Four of these hold down the filter stand in a pool cleaning robot, and the owner works them by wet hand, without tools. That makes 80,000 a year.

Heights are from the tub's floor. Each catch turns on a plastic post, 9 mm across at its top and 9.5 mm at the floor, 22 mm high. A 4.2 mm screw with a 15 mm washer closes the post's top. An O-ring of 9 x 2 mm lies round its foot as a brake.

The stand's foot is a flange whose top is 8.6 mm up. Its edge runs 8 mm from the post's axis, with a 1.5 mm chamfer, and the stand's wall rises about 15 mm from the axis. Under the flange lies an 8 mm sponge cord, which seals on the floor. The shut catches keep it squeezed to 5.6 mm, and it pushes the stand up against them. A quarter turn must free the flange completely.

A clogged filter lifts each catch with 52 N. Expect chlorinated water and sand.

A turn-button does this in one piece. I mould it in acetal, which slides well on the post and hardly swells in water. Its weak spot is chlorine, which can crack acetal under lasting load, most of all in hot water. A pool is cool and the rib keeps the stress low, but loaded catches must still be soaked in pool water before release.

The hub is about 14 mm across. Its bore follows the post's draft with 0.15 mm clearance all round. It starts 1.6 mm above the floor, so the 2 mm O-ring is squeezed by a fifth. That brakes the catch and holds it up against its washer.

The nose is 3 mm thick and 10 mm wide and reaches 14.5 mm from the axis, about 6 mm over the flange and just short of the stand's wall. With the load 5 mm from the hub, bending is 52 × 5 / (10 × 3² / 6) = 17 MPa, even without the rib above it. The cord's push comes on top, but twice the load would still give only 35 MPa, about half of acetal's yield.

That rib, 2.6 mm thick, runs across the hub as the finger grip. Turned a quarter, the nose is only 5 mm wide towards the flange and the hub 7 mm, so both clear its edge at 8 mm. The free cord holds the flange 2.4 mm higher, more than its chamfer takes up, so the owner presses the stand down while turning a catch shut.

The part in FreeCAD (millimetres):

```python
"""Filter catch. A turn-button round its post, drawn from the floor; its nose holds the stand's foot down on the cord."""

import math
import FreeCAD as App
import Part
from FreeCAD import Vector

DRAFT = 1
CORD_GAP = 5.6
STAND_WALL = 3
CATCH_POST_D = 9
CATCH_POST_H = 22
CATCH_NOSE = 14.5
CATCH_WALL = 2.3
CATCH_GAP = 1.6
STAND_FOOT = CORD_GAP + STAND_WALL


def tan(angle):
    return math.tan(math.radians(angle))


def boss(d, height):
    """A drafted post standing on z = 0, d across at its top."""
    return Part.makeCone(d / 2 + height * tan(0.7), d / 2, height)


def slot(length, width, height, taper):
    """A drafted slot along y standing on z = 0, length by width overall at its foot."""
    c = (length - width) / 2
    r1 = width / 2
    r2 = r1 - height * tan(taper)
    profile = Part.makePolygon([
        Vector(-r1, -c, 0),
        Vector(r1, -c, 0),
        Vector(r2, -c, height),
        Vector(-r2, -c, height),
        Vector(-r1, -c, 0),
    ])
    middle = Part.Face(profile).extrude(Vector(0, 2 * c, 0))
    end = Part.makeCone(r1, r2, height, Vector(0, c, 0), Vector(0, 0, 1), 180)
    other_end = end.rotated(Vector(0, 0, 0), Vector(0, 0, 1), 180)
    return middle.multiFuse([end, other_end]).removeSplitter()


hub = CATCH_POST_D + 2 * CATCH_WALL + 0.3

nose = slot(CATCH_NOSE + 5, 10, 4, 2)
nose.translate(Vector(0, 2.5 - CATCH_NOSE / 2, STAND_FOOT - 1))
rib = slot(2 * CATCH_NOSE - 2, 2.6, CATCH_POST_H - STAND_FOOT + 1, DRAFT)
rib.translate(Vector(0, 0, STAND_FOOT - 2))
below = Part.makeBox(40, 40, STAND_FOOT, Vector(-20, -20, 0))
catch = nose.fuse(rib).cut(below)

profile = Part.makePolygon([
    Vector(0, 0, CATCH_GAP),
    Vector(hub / 2, 0, CATCH_GAP),
    Vector(hub / 2 + 0.15, 0, STAND_FOOT),
    Vector(hub / 2, 0, CATCH_POST_H),
    Vector(0, 0, CATCH_POST_H),
    Vector(0, 0, CATCH_GAP),
])
catch = catch.fuse(Part.Face(profile).revolve(Vector(0, 0, 0), Vector(0, 0, 1), 360))
catch = catch.removeSplitter()
catch = catch.cut(boss(CATCH_POST_D + 0.3, CATCH_POST_H))

result = catch.removeSplitter()
Part.show(result)
```
